Two air pistons in line release the tool of a milling spindle. One rod joins them, pushes the drawbar and feeds it cleaning air. Distances run rearward from the drawbar's end face, with no tool clamped (a tool holds it 2 mm further forward) and the pistons parked; they move 8.5 mm forward.

- Start 0.7 mm clear of the drawbar, whose face is 20 mm across with a 10 mm hole.
- Pass a 19 mm hole and a spring of 23 mm inner diameter.
- Pistons: 8 mm thick with M18 × 1 bores, at 84.5 and 114 mm.
- Between them a fixed wall from 96.5 to 104.5 mm, with a sealed 22 mm bore.
- End cap from 122 mm: 8 mm bore, with a 2 mm wide seal groove centred at 127 mm. Cleaning air, 2 bar, enters behind it; room ends at 141 mm.
- Release air, 6 bar, arrives only behind the rear piston and must also reach the space behind the front one.
- Thrust: 5.0 kN, 1 million strokes.
- Moist surroundings; 600 a year.

Two air supplies meet in this rod and must stay apart. Cleaning air runs down a 3 mm bore from end to end. Release air has its own 3 mm way, drilled beside it from the rear piston's end. It leaves through a side hole just behind the front piston, 0.55 mm ahead of the fixed wall.

- **Boss:** 21.9 mm across and 21.5 mm long. Both pistons screw up against it, and it slides in the wall's seal. At full stroke the rear piston is still 1 mm from the wall.
- **Front:** 16 mm across, so the front piston's M18 thread passes over it. This is the weakest section under full thrust: 5,000 / 194 = 26 MPa.
- **Tail:** 7.9 mm across and 15.5 mm long. After 8.5 mm of travel it still reaches 2 mm past the middle of the end cap's seal.

The rod is turned from both ends and gun-drilled. The faces that run in seals are ground. Stainless 420 keeps them from rusting, which would wear the seals.

The part in build123d (millimetres):

```python
"""Push rod. Both pistons screw against its boss, with sealant. Cleaning air runs down its middle.
z runs rearward from the boss's front face, which lies 92.5 behind the drawbar's end face."""

from collections import namedtuple
from build123d import *

Holes = namedtuple("Holes", "circle angles z d depth flat tap tapped", defaults=(False, None, 0))  # depth < 0: forward


def polar(circle, angle, z):
    return Rot(Z=angle) * Pos(circle / 2, 0, z)


M18 = (18, 1)
EDGE = 0.3
ROOT_R = 0.6
RUN = 0.1
STROKE = 7
DISCS = 80
DISC_PITCH = 1.8
STACK_AT = 240
DRAW_NUT_AT = STACK_AT + DISCS * DISC_PITCH
DRAW_NUT_L = 38
BLOW_D = 3
RECOIL = 0.8
ROD_GAP = 0.7
PISTON_L = 8
ROD_D = 22
TAIL_D = 8
STEP_AT = 498
PISTON_STROKE = ROD_GAP + RECOIL + STROKE
ROD_AT, PISTON_AT, PISTON_2_AT = DRAW_NUT_AT + DRAW_NUT_L + ROD_GAP, STEP_AT + PISTON_STROKE, 536
TAIL_SEAL = 5
BOSS_AT = PISTON_AT + PISTON_L
BOSS_L, TAIL_L = PISTON_2_AT - BOSS_AT, TAIL_SEAL + PISTON_STROKE + 2
ROD_DEEP = {"air way to the front stage": Holes(11.4, [0], BOSS_L + PISTON_L, 3, 0.5 - BOSS_L - PISTON_L)}
ROD_CROSS = {"air outlet": Holes(ROD_D, [0], 2.2, 2.5, 5.5)}


def turned(start, outside, bore=(), edge=EDGE, roots=()):
    """Revolves a section, chamfers its square edges and rounds its roots (diameter, z).
    A step is (diameter, end[, chamfer]); two diameters: a cone."""
    sides = []
    for steps in (outside, bore or [(0, outside[-1][1], 0)]):
        z, side = start, {}
        for d, end, *size in steps:
            for diameter, level in zip(d if isinstance(d, tuple) else (d, d), (z, end)):
                side[diameter / 2, level] = size[0] if size else edge
            z = end
        sides.append(list(side.items()))
    corners = sides[0] + sides[1][::-1]
    points = [Vector(point) for point, _ in corners]
    with BuildSketch(Plane.XZ) as section:
        Polygon(*points, align=None)
        for k, (_, size) in enumerate(corners):
            before, after = points[k] - points[k - 1], points[(k + 1) % len(points)] - points[k]
            if size and before.normalized().cross(after.normalized()).Z > 0.99:
                chamfer(section.vertices().sort_by_distance(points[k])[0], size)
        for d, z in roots:
            fillet(section.vertices().sort_by_distance((d / 2, z))[0], ROOT_R)
    revolve(section.sketch, Axis.Z)


def ring(inner, outer, start, end, mode=Mode.ADD):
    with BuildSketch(Plane.XY.offset(start)) as section:
        Circle(outer / 2)
        if inner:
            Circle(inner / 2, mode=Mode.SUBTRACT)
    extrude(section.sketch, end - start, mode=mode)


def groove(face_d, root_d, start, end):
    ring(*sorted((face_d, root_d)), start, end, Mode.SUBTRACT)


def mouths(holes, cross=False):
    """Where the holes of a pattern begin, each with z pointing into the metal."""
    turn = -90 if cross else 180 * (holes.depth < 0)
    return [polar(holes.circle, angle, holes.z) * Rot(Y=turn) for angle in holes.angles]


UP = (Align.CENTER, Align.CENTER, Align.MIN)


def drilled(patterns, cross=False):
    for holes in patterns.values():
        with Locations(*mouths(holes, cross)):
            Cylinder(holes.d / 2, abs(holes.depth), align=UP, mode=Mode.SUBTRACT)
            if holes.tap:
                Cylinder(holes.tap[0] / 2, holes.tapped, align=UP, mode=Mode.SUBTRACT)


end = BOSS_L + PISTON_L + TAIL_L
with BuildPart() as part:
    turned(ROD_AT - BOSS_AT, [(16, -PISTON_L), (M18[0], 0, 0.6), (ROD_D - RUN, BOSS_L),
                              (M18[0], BOSS_L + PISTON_L, 0.6), (TAIL_D - RUN, end, 0.6)], [(BLOW_D, end, 0)])
    for z in (-2, BOSS_L):
        groove(M18[0], M18[0] - 1.5, z, z + 2)
    drilled(ROD_DEEP)
    drilled(ROD_CROSS, cross=True)

result = part.part
```
